To take the play out of a carriage that rolls between two rods, two of its four rollers must be shifted sideways by at least 0.5 mm either way and then locked. For each of these, 1,200 a year, the aluminium carriage has a 10 mm bore 8.5 mm long, under a well 20 mm across and 4.5 mm deep that a tool plate may cover. The roller's 5 mm axle comes up from below with an M5 end 9.5 mm long, reaches 12.5 mm above the bore's lower edge, and presses a 15 mm spacer against the carriage there. The roller brings up to 105 N along the axle and 35 N across it.

A bush with its thread 0.75 mm off centre gives that shift with a quarter turn either way. The thin side of the shank still has 1.7 mm of wall beside the 5 mm hole. The M5 thread takes the upper 8 mm of this hole. The lowest 4 mm stay plain, because the axle's plain part enters the shank by 2.5 mm and would jam in a thread before it clamps anything.

The shank is 9.97 mm across, so it turns freely in the bore, and 8 mm long. It therefore ends 0.5 mm short of the spacer, and tightening the axle clamps the carriage between spacer and flange. That locks the setting without another screw.

Above the 17 x 1 mm flange stands a hexagon, 13 mm across flats and 3 high, to hold the setting while the axle is tightened. It ends 0.5 mm below the top of the well, clear of a tool plate. I turn the part from 303 stainless bar and mill the hexagon. The steel cuts freely and needs no plating, which would use up the 0.03 mm of play.

CAD program (build123d, mm):

```python
"""Eccentric. The flange bears on z = 0. The axle's thread lies off centre, along X. Its hole is drawn 5 mm wide throughout: it is tapped M5 from the top down to z = -4 and stays plain below."""

from build123d import *

UP = (Align.CENTER, Align.CENTER, Align.MIN)
DOWN = (Align.CENTER, Align.CENTER, Align.MAX)
ECCENTRIC_AF = 13
ECCENTRIC_HEX = 3
ECCENTRIC_FLANGE = (17, 1)
ECCENTRIC_D, ECCENTRIC_L, THROW, RUNNING_PLAY = 10, 8, 0.75, 0.03

with BuildPart() as eccentric:
    Cylinder((ECCENTRIC_D - RUNNING_PLAY) / 2, ECCENTRIC_L, align=DOWN)
    chamfer(eccentric.edges().group_by(Axis.Z)[0], 0.3)
    Cylinder(ECCENTRIC_FLANGE[0] / 2, ECCENTRIC_FLANGE[1], align=UP)
    with BuildSketch(Plane.XY.offset(ECCENTRIC_FLANGE[1])):
        RegularPolygon(ECCENTRIC_AF / 2, 6, major_radius=False)
    extrude(amount=ECCENTRIC_HEX)
    with Locations((THROW, 0)):
        Hole(2.5)

result = eccentric.part
```
